Outside the end of a machine, a cable chain needs a bed to lie on. Measure x along the end member from the frame's corner, and y outward from the member's outer face.

The member's top is 40 mm deep, with a slot for M5 nuts 20 mm in from the outer face; the table sheet starts 29 mm in. The member runs from x = 40 to 910. The chain is 62 wide and 32 high, centred on y = 42, with its lower run's underside 39 mm below the member's top. Its fixed end takes two M3 screws at x = 608, y = 27 and 57, driven from above; no hand gets underneath once it is fitted. A cable bundle up to 26 mm thick comes up from below at x = 926, y = 45, turns in over the bed's end near x = 900 and runs to the chain. Load: 15 N of chain and cables, or a hand pressing 100 N on the outer edge. Glue drips reach it. 100 a year.

A single folded sheet can hang from the member's top and still form the bed: a flange on top, a wall down, a floor outward and a lip up. It is laser-cut from 1.5 mm stainless steel 304, because of the glue, and folded.

The flange reaches 28 mm in and stops 1 mm short of the table. Three M5 screws at x = 180, 524 and 868 hold it. The trough runs from x = 146 to 902, so the cable bundle is carried as well.

Inside it is 79 mm wide, which leaves 7.5 mm or more beside the chain. The lip stands 37 mm high, above the top of the lower run, so the chain can't wander out.

With 100 N on the lip, 82 mm from the wall, the fold sees 8,200 / (756 x 1.5² / 6) = 29 MPa if the whole length shares it. A hand at one end loads far less of it: with only 150 mm sharing, the fold sees 8,200 / (150 x 1.5² / 6) = 146 MPa, still under the 205 MPa at which 304 yields. Two 4.2 mm holes take M3 clinch nuts from below, so the chain's end is screwed down from above only. The nuts are of hardened stainless steel, as ordinary ones don't bite into 304.

CAD program (CadQuery, mm):

```python
"""Chain trough. x runs from the frame's corner; y = 0 is the member's outer face, with outward negative; z = 0 is the floor's underside, 41 below the member's top."""

import cadquery as cq

BOTH = (-1, 1)
CLEAR = {3: 3.4, 4: 4.5, 5: 5.5, 6: 6.6}
CLINCH = {3: (4.2, 6.3, 1.5), 4: (5.4, 7.9, 2)}  # self-clinching nuts: hole, body, height
BAR = 40
TABLE_Z = 860
TABLE_INSET = 29
TROUGH_X, TROUGH_W, TROUGH_Z, TROUGH_LIP, TROUGH_T = (146, 902), 82, 819, 37, 1.5
TROUGH_SCREWS = (180, 524, 868)
LINK_HOLES = (30, 15)
Y_CHAIN_X, Y_CHAIN_Y = 578, -42  # the chain's fixed pin

TROUGH_NUTS = [(Y_CHAIN_X + LINK_HOLES[0], Y_CHAIN_Y + s * LINK_HOLES[1]) for s in BOTH]

top = TABLE_Z - TROUGH_Z
inner, outer = TROUGH_T, 2 * TROUGH_T  # bend radii

# The section of the folded sheet
sheet = (
    cq.Workplane("YZ", origin=(TROUGH_X[0], 0, 0))
    .moveTo(-TROUGH_W, TROUGH_LIP)
    .lineTo(-TROUGH_W, outer)
    .tangentArcPoint((-TROUGH_W + outer, 0), relative=False)
    .lineTo(-outer, 0)
    .tangentArcPoint((0, outer), relative=False)
    .lineTo(0, top - inner)
    .tangentArcPoint((inner, top), relative=False)
    .lineTo(TABLE_INSET - 1, top)
    .lineTo(TABLE_INSET - 1, top + TROUGH_T)
    .lineTo(-TROUGH_T + outer, top + TROUGH_T)
    .tangentArcPoint((-TROUGH_T, top + TROUGH_T - outer), relative=False)
    .lineTo(-TROUGH_T, TROUGH_T + inner)
    .tangentArcPoint((-TROUGH_T - inner, TROUGH_T), relative=False)
    .lineTo(-TROUGH_W + TROUGH_T + inner, TROUGH_T)
    .tangentArcPoint((-TROUGH_W + TROUGH_T, TROUGH_T + inner), relative=False)
    .lineTo(-TROUGH_W + TROUGH_T, TROUGH_LIP)
    .close()
    .extrude(TROUGH_X[1] - TROUGH_X[0])
)

screw_holes = (
    cq.Workplane("XY", origin=(0, 0, top))
    .pushPoints([(x, BAR / 2) for x in TROUGH_SCREWS])
    .circle(CLEAR[5] / 2)
    .extrude(TROUGH_T)
)
nut_holes = (
    cq.Workplane("XY")
    .pushPoints(TROUGH_NUTS)
    .circle(CLINCH[3][0] / 2)
    .extrude(TROUGH_T)
)

result = sheet.cut(screw_holes).cut(nut_holes)
```
